We need 20,000 stems a year for the emptying valve of a pipette pump. A finger pushes the stem 7 mm rearward with up to 13 N, and a spring returns it with 5 N. Moving it must displace less than 5 µL in the rear bore, or the pipette drips.

At rest, in mm along its axis:
- Trigger: hole 4.0 across and 7 deep, pressed on; its face ends at x = 0.5.
- Valve body: bore 4.79 from x = 7.5, where the trigger stops, up to x = 23, then 4.0 from x = 24 to 33.8. Air enters at x = 22 and must flow freely round the stem.
- O-rings, 1 mm cord: 3.0 inside at x = 12, 2.2 inside at x = 24.8.
- Cover: x = 33.8 to 36.3, hole 4.24, with a ring of 1 mm cord in a 5.6 housing at x = 34.5.
- Retaining clip DIN 6799-2.3, 0.6 thick, lying on the cover.

Grooves and diameters on one axis make this a lathe part. Brass C360 cuts cleanly, and its smooth surface spares the rings.

The guide is 4.7 mm in the 4.79 mm bore. Ring grooves of 3.12 and 2.33 mm leave 0.835 mm for the 1 mm cord in either bore, a squeeze of 16 to 17%; they are 1.3 mm wide, so the cord can spread. Between the rings a 3.6 mm waist lets the air round.

The tail settles the drip. At 3.94 mm it nearly fills the 4 mm bore, so a stroke displaces 0.37 mm² x 7 mm = 2.6 µL. The cover's ring is squeezed 17% on it.

The end drops to 3.2 mm behind a taper, which leads it through that ring. A groove 2.3 mm across and 0.7 mm wide takes the clip. In front, a knurled spigot, 4.1 mm across and 6 mm long, bites into the trigger up to a shoulder.

The model, in OpenSCAD:

```openscad
// Valve stem, upright on its front end: z here is x in the brief.

$fn = 96;

TRAVEL = 7;
BORE_D = 4.79;
MOUTH_X = 7.5;
BLOCK_END = 33.8;
COVER_T = 2.5;
GLAND_W = 1.3;
RINGS = [12, 24.8];
GLAND_DS = [3.12, 2.33];
SPIGOT_D = 4;  // the spigot is knurled
SPIGOT_L = 6;
STEM_D = 4.7;
WAIST_D = 3.6;
TAIL_D = 3.94;
END_D = 3.2;
END_L = 1.6;
LAND = 1.2;
CLIP_GROOVE = 2.3;
CLIP_T = 0.6;
CLIP_SLOT = 0.7;
STEM_X = MOUTH_X - TRAVEL;  // the trigger's face ends here at rest, and stops on the valve body at MOUTH_X
CLIP_X = BLOCK_END + COVER_T;  // at rest the clip lies on the cover

// [radius, z] from the spigot over guide, waist and tail to the end that takes the clip, without the grooves.
function stem_profile(longer = 0) =
    let (
        spigot = SPIGOT_D / 2 + 0.05,
        r = STEM_D / 2,
        waist = WAIST_D / 2,
        tail = TAIL_D / 2,
        end = END_D / 2,
        shoulder = STEM_X - longer,
        guide = RINGS[0] + GLAND_W / 2
    )
    [
        [spigot - 0.3, shoulder - SPIGOT_L],
        [spigot, shoulder - SPIGOT_L + 0.8],
        [spigot, shoulder],
        [r, shoulder],
        [r, guide + 0.5],
        [waist, guide + LAND],
        [waist, RINGS[1] - 0.3],
        [tail, RINGS[1] + 0.3],
        [tail, CLIP_X - 1],
        [end, CLIP_X],
        [end, CLIP_X + END_L - 0.2],
        [end - 0.2, CLIP_X + END_L]
    ];

// Diameter, middle and width of both glands and of the clip's groove.
stem_grooves = [
    [GLAND_DS[0], RINGS[0], GLAND_W],
    [GLAND_DS[1], RINGS[1], GLAND_W],
    [CLIP_GROOVE, CLIP_X + CLIP_T - CLIP_SLOT / 2, CLIP_SLOT]
];

module stem() {
    profile = stem_profile();
    bottom = profile[0][1];
    top = profile[len(profile) - 1][1];

    rotate_extrude()
        difference() {
            polygon(concat([[0, bottom]], profile, [[0, top]]));
            for (groove = stem_grooves)
                translate([groove[0] / 2, groove[1] - groove[2] / 2])
                    square([BORE_D, groove[2]]);
        }
}

stem();
```
